A floor robot's cleaning tool hangs on two pairs of parallel links. This part carries the links' fixed ends under the chassis.

Measure down from the underside of the 6 mm chassis plate. The two cross pins, 9.9 mm in diameter, lie 41 and 73 mm below it, one above the other. The links run outside your part, and their bearings' flanges start 26.2 mm either side of the middle. The plate has two slots 20.2 mm long and 6.1 mm wide, running fore and aft and centred over the pins, whose outer edges are 52.4 mm apart. The tool rises to 89 mm below the plate, so stay above that.

If someone steps on the raised squeegee with 800 N, 159 mm behind the links' moving ends, the upper and lower pins see 4 kN each, fore and aft in opposite directions. The pins must stay parallel, or the links bind. Splashing water. Two per robot, 3,000 a year.

The two pin forces form a couple of 4,000 × 32 mm = 128 N·m, which the part must carry up into the chassis. A channel does that well, because its side walls stand in the plane of the forces and hold each pin at both ends.

I bend it from 4 mm S235, 52 mm wide outside, so the links' bearings run just clear of its walls. The walls are 42 mm deep and the web joins them behind the pins. Through the upper pin's holes the section modulus is about 2,300 mm³, so the couple causes about 55 MPa. Each wall takes 2 kN on 10 × 4 mm of hole, 50 MPa.

Tabs on both walls enter the chassis slots and set the part for welding. Welding pulls sheet metal out of line, so the 10 mm pin holes are reamed through both walls afterwards. Bare S235 would rust in the splashing water, so the part is painted with the chassis; the pin holes are kept free of paint and greased. The channel ends 85 mm below the plate, 4 mm clear of the raised tool.

The model, in CadQuery:

```python
"""Link hanger. The origin is the middle of the upper pin and z points down; the chassis plate's underside is at z = -41."""

import cadquery as cq

TENON = 20
TENON_L = 4
CHASSIS_Z = 229
LINK_GAP = 32
LIFT = 40
PIN_D = 10
POST_W, POST_T, POST_BACK, POST_FRONT = 52, 4, 29, 13  # the channel's width and thickness, and its reach from the pins to the web's outer face and to the walls' free edges
LOW_PIN_Z = 136
HIGH_PIN_Z = LOW_PIN_Z + LINK_GAP
BEND = 1.25 * POST_T  # inside bend radius

z0 = HIGH_PIN_Z + LIFT / 2 - CHASSIS_Z
z1 = LINK_GAP + 12
pins = (0, LINK_GAP)

half = POST_W / 2
depth = POST_BACK + POST_FRONT

# the folded channel, open towards +y
inside = (
    cq.Workplane("XY", origin=(0, POST_T - POST_BACK, z0))
    .box(POST_W - 2 * POST_T, depth - POST_T, z1 - z0, centered=(True, False, False))
    .edges("|Z and <Y")
    .fillet(BEND)
)
post = (
    cq.Workplane("XY", origin=(0, -POST_BACK, z0))
    .box(POST_W, depth, z1 - z0, centered=(True, False, False))
    .edges("|Z and <Y")
    .fillet(BEND + POST_T)
    .cut(inside)
)

# a tenon under each wall
tenons = (
    cq.Workplane("XY", origin=(0, 0, z0))
    .pushPoints([(-half + POST_T / 2, 0), (half - POST_T / 2, 0)])
    .rect(POST_T, TENON)
    .extrude(-TENON_L)
)
post = post.union(tenons)

# pin holes through both walls
pin_holes = (
    cq.Workplane("YZ")
    .pushPoints([(0, z) for z in pins])
    .circle(PIN_D / 2)
    .extrude(half, both=True)
)
post = post.cut(pin_holes)

result = post
```
